A limit switch has to stand higher than the collar that holds it. Design the plate between them. Measure from the axis of the upright guide tube and from the collar's mid-height. The collar is steel, 40 mm across and 18 high.

The switch's lever axis belongs 41 mm out and 54 up. Its four M4 screws sit 61 and 105 mm out, at heights of 39 and 69; its body ends 112 mm out. The switch's back must lie 2 mm in front of the tube's axis. Beyond 80 mm out, keep at least 10 mm above the collar's middle, because a motor flange is there. The switch weighs 0.2 kg, and its roller takes 10 N. It all stands outdoors and gets knocked. 300 a year.

One flat plate can reach both the collar and the switch, so I laser-cut it from 6 mm S355 and weld it to the collar. The M4 screws reach 4 mm into it, a full diameter of thread, and no nuts are needed behind.

The root is 16 mm high, which fits on the 18 mm collar with room for the weld. From there a neck climbs at a slant to the switch's field, which spans 32 to 76 mm in height and reaches 112 mm out, the full length of the switch. Its lowest edge over the motor flange is at 32 mm, well above the limit.

With the front face 2 mm before the tube's axis, the plate runs from 2 mm in front to 4 mm behind. It therefore meets the collar nearly square, and both sides can be welded. The free corners are rounded to 2 mm.

The model, in CadQuery:

```python
"""Lower switch plate."""

import cadquery as cq

COLLAR_D = 40
PLATE_T = 6
PLATE_END = 112
LOWER_COLLAR_Z = 76
LOWER_SWITCH_Z = 130
LEVER_AT = 41
SWITCH_HOLES = [(x, y) for x in (20, 64) for y in (-15, 15)]


def switch_plate(rise, outline):
    """A plate whose root is welded to a collar, with its switch's lever at height rise.

    It is drawn lying on its back: X runs out from the tube's axis, Y up from the collar's mid-height, Z to the front.
    The back face is at Z = 0 and the tube's axis at Z = 4.
    """
    root = [(COLLAR_D / 2, 8), (COLLAR_D / 2, -8)]
    flat = cq.Sketch().polygon([*root, *outline, root[0]]).vertices("not <X").fillet(2)
    return (
        cq.Workplane("XY")
        .placeSketch(flat)
        .extrude(PLATE_T)
        .faces(">Z")
        .workplane(origin=(0, 0, PLATE_T))
        .pushPoints([(LEVER_AT + x, rise + y) for x, y in SWITCH_HOLES])
        .hole(4)  # M4
    )


rise = LOWER_SWITCH_Z - LOWER_COLLAR_Z

result = switch_plate(rise, [(34, -8), (56, rise - 22), (PLATE_END, rise - 22), (PLATE_END, rise + 22), (27, rise + 22), (27, 8)])
```
